The heel is the block at the root of a robot hand. Everything else stands on it. Datum: mounting face and hand axis; x toward the thumb, y to the back.

- Wrist flange below: 21 mm bore, top face at z 18, four M3 screws on a 29 mm circle, inner ledge at z 6.2. An M4 set screw through its neck, from the front at z 14.2, bears on the heel.
- Gear motor on the axis, shaft up: 16 mm diameter, 39 mm long, 5 mm boss, four M1.6 face screws on a 13 mm circle.
- Its crank, 7 mm bore, turns about the axis between z 47.5 and 52.2. Link forces of about 150 N must stay off the motor's shaft.
- Upright 4 mm shafts in 6 mm bushes: the thumb's at (20, −17), the palm fold's at (−18.5, 0).
- A flat spine is screwed on at y 11.
- The round shell measures 49.1 mm inside, from z 21.5.
- Two leads pass from the flange to the back.
- 25 N at a fingertip, z 235.
- 200 a year.

Two shafts, a motor and the spine must stand true to each other, so one block of 7075 carries them all. At 200 a year it is milled, without a casting die.

The motor hangs from a 2 mm roof with its face at z 45.4. Its tail then ends at 6.4, just above the flange's ledge. A post rises from the roof round the motor's shaft, 6.96 mm across and up to z 52. The crank turns on it, so the post takes the link's pull and the motor's shaft gives only torque. Bent by 150 N, the post sees about 15 MPa.

Below, a spigot of 20.96 mm centres the heel in the flange, and a round foot of 48.9 mm fits inside the shell and takes its screws. A boss at the thumb's side, nearly 10 mm high, holds a bush at each end, and is cut away underneath for the thumb's lower ear. A 5 mm channel behind the motor opens at the back and lets the leads out.

CAD program (CadQuery, mm):

```python
"""Heel."""

import math
import cadquery as cq

RUN = 0.04
LEAD_IN = 0.2
PIN = 2  # light link pins
BOND = 0.02
COARSE = {2: 0.4, 2.5: 0.45, 3: 0.5}
CLEAR = {1.6: 1.8}
SUNK_HEAD = {1.6: 3.6}  # the full cones of ISO 7046 and ISO 10642
SHAFT_BUSH_D = 6
MOTOR_D, MOTOR_BOSS, MOTOR_CIRCLE, MOTOR_SCREWS = 16, 5, 13, (45, 135, 225, 315)
FINGER_PITCH = 18.5
SPINE_Y = 11
FOLD, SWIVEL = -FINGER_PITCH + 0j, 20 - 17j  # upright axes in plan
POST_D, POST_TOP = 7, 52  # on the heel: the crank turns on it, and the gearhead's shaft brings only torque
FOOT, FOOT_TOP, TOP = 48.9, 27, 47.4
ROUND, BACK, EAR = 12.5, 15, 5.7
BOSS, BOSS_FOOT, ROOF = 6, 37.5, 2
SPIGOT, SPIGOT_FOOT = 21, 11
ROOM_X, ROOM_Y = 7.5, -7
HEEL_SCREWS = [(x, z) for x in (-11.3, 11.3) for z in (31, 43.5)]
HEEL_PINS = [(-11.3, 37.2), (11.3, 37.2)]
FLANGE_TOP, FLANGE_CIRCLE = 18, 29
LEAD_WAY_D, LEAD_WAY_Y, LEAD_WAY_Z = 5, 9.6, 35
WRIST_SCREWS, WRIST_Z = (35, 145, 215, 325), 24.6


def polar(radius, degrees):
    a = math.radians(degrees)
    return complex(radius * math.cos(a), radius * math.sin(a))


def xy(place, z=0):
    return (place.real, place.imag, z)


def outline(plan, *discs):
    """Draws a belt round the discs; a negative radius makes a hollow."""
    runs = []
    for (a, ra), (b, rb) in zip(discs, discs[1:] + discs[:1]):
        gap = abs(b - a)
        out = (b - a) / gap * polar(1, -math.degrees(math.acos((ra - rb) / gap)))
        runs.append((a + ra * out, b + rb * out))
    start = runs[-1][1]
    plan = plan.moveTo(start.real, start.imag)
    for (centre, r), (end, onward) in zip(discs, runs):
        if r:
            turn = (end - centre) / (start - centre)
            sweep = math.atan2(turn.imag, turn.real) % math.copysign(math.tau, r)
            middle = centre + (start - centre) * polar(1, math.degrees(sweep / 2))
            plan = plan.threePointArc((middle.real, middle.imag), (end.real, end.imag))
        plan = plan.lineTo(onward.real, onward.imag)
        start = onward
    return plan.close()


def turned(*corners):
    """Revolves the corners (diameter, z) about Z."""
    points = [(d / 2, z) for d, z in corners]
    return cq.Workplane("XZ").polyline(points).close().revolve(360, (0, 0, 0), (0, 1, 0))


POINT = math.tan(math.radians(20)) / 2


def sink(d, deep):
    head, clear = SUNK_HEAD[d], CLEAR[d]
    return turned((0, -1), (head + 2, -1), (head, 0), (clear, (head - clear) / 2), (clear, deep), (0, deep))


def tap(d, deep):
    core, end = d - COARSE[d], deep + 2 * COARSE[d]
    return turned((0, -0.5), (d, -0.5), (d, deep), (core, deep), (core, end), (0, end + core * POINT))


def ream(d, deep):
    mouth, end = d + 2 * LEAD_IN, deep + 0.5
    return turned((0, -0.5), (mouth, -0.5), (mouth, 0), (d, LEAD_IN), (d, end), (0, end + d * POINT))


def drill(body, cutter, way, *places):
    """Cuts the same hole at each place, going in along way."""
    for at in places:
        body = body.cut(cutter.val().moved(cq.Plane(origin=at, normal=way).location))
    return body


UP, DOWN, FORWARD = (0, 0, 1), (0, 0, -1), (0, -1, 0)

heel = turned(
    (0, SPIGOT_FOOT),
    (SPIGOT - RUN - 0.6, SPIGOT_FOOT),
    (SPIGOT - RUN, SPIGOT_FOOT + 0.3),
    (SPIGOT - RUN, FLANGE_TOP),
    (FOOT, FLANGE_TOP),
    (FOOT, FOOT_TOP),
    (0, FOOT_TOP),
)
heel = heel.union(
    outline(
        cq.Workplane("XY", origin=(0, 0, FOOT_TOP)),
        (FOLD, EAR),
        (-1j, ROUND - 1),
        (8.5 - 17.5j, -4),
        (SWIVEL, BOSS),
        (BACK + 5 - 4.5j, -5),
        (complex(BACK, SPINE_Y), 0),
        (complex(-BACK, SPINE_Y), 0),
    ).extrude(TOP - FOOT_TOP)
)
heel = heel.union(
    turned(
        (0, TOP),
        (POST_D - RUN, TOP),
        (POST_D - RUN, POST_TOP - LEAD_IN),
        (POST_D - RUN - 2 * LEAD_IN, POST_TOP),
        (0, POST_TOP),
    )
)

# room for the swivel's lower ear
heel = heel.cut(
    cq.Workplane("XY")
    .box(40 - ROOM_X, ROOM_Y + 30, BOSS_FOOT - FOOT_TOP, centered=False)
    .edges("|Y")
    .fillet(2.8)
    .translate((ROOM_X, -30, FOOT_TOP))
)

# the leads' way out
half, low, high = LEAD_WAY_D / 2 + 0.5, FOOT_TOP + 0.7, LEAD_WAY_Z + 2
heel = heel.cut(
    cq.Workplane("XZ", origin=(0, LEAD_WAY_Y, 0))
    .moveTo(-half, high - half)
    .lineTo(-half, low + 1.6)
    .tangentArcPoint((-half + 1.6, low), relative=False)
    .lineTo(half - 1.6, low)
    .tangentArcPoint((half, low + 1.6), relative=False)
    .lineTo(half, high - half)
    .threePointArc((0, high), (-half, high - half))
    .close()
    .extrude(LEAD_WAY_Y - SPINE_Y)
)

# flat for the neck's screw
heel = heel.cut(
    cq.Workplane("XY")
    .box(12, 12 - SPIGOT / 2 + 0.6, FLANGE_TOP - SPIGOT_FOOT, centered=False)
    .translate((-6, -12, SPIGOT_FOOT))
)

# motor, swivel and fold shafts
heel = drill(heel, ream(MOTOR_BOSS, POST_TOP - TOP + ROOF), DOWN, (0, 0, POST_TOP))
heel = drill(heel, sink(1.6, ROOF + 1), DOWN, *(xy(polar(MOTOR_CIRCLE / 2, a), TOP) for a in MOTOR_SCREWS))
heel = drill(heel, ream(SHAFT_BUSH_D, TOP - BOSS_FOOT), DOWN, xy(SWIVEL, TOP))
heel = drill(heel, ream(SHAFT_BUSH_D, 4), DOWN, xy(FOLD, TOP))

# bores for the leads and the motor
below = SPIGOT_FOOT - 0.5
heel = heel.cut(
    cq.Workplane("XY", origin=(0, LEAD_WAY_Y, below)).circle(LEAD_WAY_D / 2).extrude(LEAD_WAY_Z - below)
)
heel = heel.cut(
    cq.Workplane("XY", origin=(0, 0, below)).circle((MOTOR_D + 0.5) / 2).extrude(TOP - ROOF - below)
)

# flange, spine and wrist fixings
heel = drill(heel, tap(3, 6.8), UP, *(xy(polar(FLANGE_CIRCLE / 2, 45 + 90 * k), FLANGE_TOP) for k in range(4)))
heel = drill(heel, tap(2.5, 5.2), FORWARD, *((x, SPINE_Y, z) for x, z in HEEL_SCREWS))
heel = drill(heel, ream(PIN + BOND, 4.6), FORWARD, *((x, SPINE_Y, z) for x, z in HEEL_PINS))
for a in WRIST_SCREWS:
    heel = drill(heel, tap(2, 4.2), xy(polar(-1, a)), xy(polar(FOOT / 2, a), WRIST_Z))

result = heel
```
